The rotor of a drone's outrunner motor spins on this shaft at up to 4,300 rpm. Measured upward from the motor's mounting plane, two 12 x 24 x 6 mm bearings lie at 3 to 9 mm and 24 to 30 mm, with a 0.5 mm shim under the lower one and a 1 mm spring above the upper one; the aluminium rotor bell has a 12 H6 bore from 31 to 43 mm and must stay tight at 70 °C, and on it sits a propeller hub with an 18 mm centring bore 4 mm deep. Thrust lifts the bell with up to 142 N and the spring adds 40 N; drive torque goes from bell to hub directly. Spray mist reaches the shaft, which may stand 2 mm below the mounting plane.

Mist and press fits together ask for a hard stainless steel, so the shaft is turned from 420 with grinding stock, hardened to 48 HRC, ground and passivated.

Where the bearings sit, it is 12 mm across. Above 30 mm the shaft steps up to 12.035 mm, which gives the H6 bore 0.024 to 0.035 mm of squeeze before the shaft's own tolerance. Aluminium grows more than steel when warm, so a plain 12 mm shaft would come loose. The step begins above the bearings, which therefore go on from below with a light push fit.

Thrust tries to lift the bell off, so the top has a head 2.5 mm thick that the bell pulls against. Ground to 17.94 mm, the same head centres the propeller hub.

At the bottom a groove of 11.5 mm takes a standard circlip under the shim. Its shoulder has 9.2 mm², so 182 N presses with 20 MPa. The end is chamfered to lead into the bearings.

The part in FreeCAD (millimetres):

```python
"""Motor shaft."""

import FreeCAD as App
import Part
from FreeCAD import Vector

SHAFT_D = 12
BEARING_W = 6
BEARING_Z = (3, 24)
SHIM_T = 0.5
BELL_TOP = 43
PILOT_D = 18


def rod(d, z0, z1):
    return Part.makeCylinder(d / 2, z1 - z0, Vector(0, 0, z0))


BEARING_TOP = BEARING_Z[1] + BEARING_W
SHAFT_TOP, SHAFT_PRESS = BELL_TOP + 2.5, 0.035  # still tight in the bell's H6 bore at 70 C
CIRCLIP_Z = BEARING_Z[0] - SHIM_T
SHAFT_GROOVE = (11.5, CIRCLIP_Z - 1.1, CIRCLIP_Z)  # for a DIN 471 circlip

r, tight = SHAFT_D / 2, (SHAFT_D + SHAFT_PRESS) / 2
shaft_profile = [
    (0, -1),
    (r - 0.5, -1),
    (r, -0.5),
    (r, BEARING_TOP),
    (tight, BEARING_TOP + 0.5),
    (tight, BELL_TOP),
    (PILOT_D / 2 - 0.03, BELL_TOP),
    (PILOT_D / 2 - 0.03, SHAFT_TOP),
    (0, SHAFT_TOP),
    (0, -1),
]

profile = Part.Face(Part.makePolygon([Vector(x, 0, z) for x, z in shaft_profile]))
shaft = profile.revolve(Vector(0, 0, 0), Vector(0, 0, 1), 360)
shaft = shaft.cut(rod(20, *SHAFT_GROOVE[1:]).cut(rod(*SHAFT_GROOVE)))

result = shaft
Part.show(result)
```
